- One of a pair that carries a servo cylinder's thrust past its motor, from the foot to the coupling housing.
- Datum: the middle of the lower end, on the inner face, which lies 32 mm from the leg's axis.
- The motor between the pair is 60 mm square.
- Lower end: it stands on a spacer, 64 × 15 mm and 8 mm thick, that lies on the foot. Two M6 screws come up from the foot through the spacer, 20 mm to either side of the middle and 7.5 mm outward from the inner face, and reach 12 mm into the plate.
- Upper end: the coupling housing, 64 mm wide, lies against the inner face from 145 to 207 mm. It has M5 threads at 167 and 184 mm, three in each row, 20 mm apart.
- Load on each plate: 5.5 kN push, 3.3 kN pull.
- Yearly need: 720.

Strength hardly matters here: at the lower row of screws some 640 mm² is left, so 5.5 kN gives 9 N/mm², and the offset between the inner face and the foot's screws adds up to some 30. The thickness comes from the lower end, where M6 threads are cut into the edge. A 15 mm plate leaves 4.5 mm of metal on either side of them. They are 14 mm deep and take 1.65 kN each in pull.

That makes it a piece of 6061 flat bar, 70 × 15 mm, as 64 mm is not a stock width. The long edges are milled to a width of 64 mm and the ends to a length of 207 mm.

At the top, six M5 screws clamp the plate to the housing. At about 7 kN each and a friction of 0.15 they hold 6.3 kN, so the push does not load them in shear. Their heads are sunk 6 mm, which leaves 9 mm under them. The outer upper edge has an 11 × 23 mm bevel.

CAD program (CadQuery, mm):

```python
"""Side plate."""

import cadquery as cq

PITCH = {3: 0.5, 4: 0.7, 5: 0.8, 6: 1, 10: 1.5, 12: 1.75}
CORE = {3: 2.5, 4: 3.3, 5: 4.2, 6: 5, 10: 8.5, 12: 10.2}
CLEAR = {3: 3.4, 4: 4.5, 5: 5.5, 6: 6.6, 10: 11}
SINK = {5: 9.5, 6: 11}
SQUARE = 64
FOOT_Z = 43
FOOT_T = 15
SPACER_T = 8
SIDE_T = 15
SIDE_L = 207
SIDE_BEVEL = (11, 23)
SIDE_PITCH, SIDE_SEAT, SIDE_TAP = 20, 9, 14
SIDE_Z = FOOT_Z + FOOT_T + SPACER_T
BLOCK_Z = SIDE_Z + SIDE_L
MOUNT_H = 62
MOUNT_ROWS = (22, 39)
MOTOR_Z = BLOCK_Z - MOUNT_H
SIDE_HOLES = [(k * SIDE_PITCH, MOTOR_Z + z - SIDE_Z) for z in MOUNT_ROWS for k in (-1, 0, 1)]


def level(z, up=1):
    """A face square to z, looking up or down."""
    return cq.Workplane(cq.Plane((0, 0, z), (1, 0, 0), (0, 0, up)))


side = (
    cq.Workplane("XZ")
    .polyline([(0, 0), (SIDE_T, 0), (SIDE_T, SIDE_L - SIDE_BEVEL[1]), (SIDE_T - SIDE_BEVEL[0], SIDE_L), (0, SIDE_L)])
    .close()
    .extrude(SQUARE / 2, both=True)
)
side = (
    side.copyWorkplane(cq.Workplane("YZ", origin=(SIDE_T, 0, 0)))
    .pushPoints(SIDE_HOLES)
    .cboreHole(CLEAR[5], SINK[5], SIDE_T - SIDE_SEAT)
)
# Blind threads, drilled three pitches deeper.
side = (
    side.copyWorkplane(level(0, -1))
    .pushPoints([(SIDE_T / 2, -SIDE_PITCH), (SIDE_T / 2, SIDE_PITCH)])
    .cboreHole(CORE[6], 6, SIDE_TAP, depth=SIDE_TAP + 3 * PITCH[6])
)

result = side
```
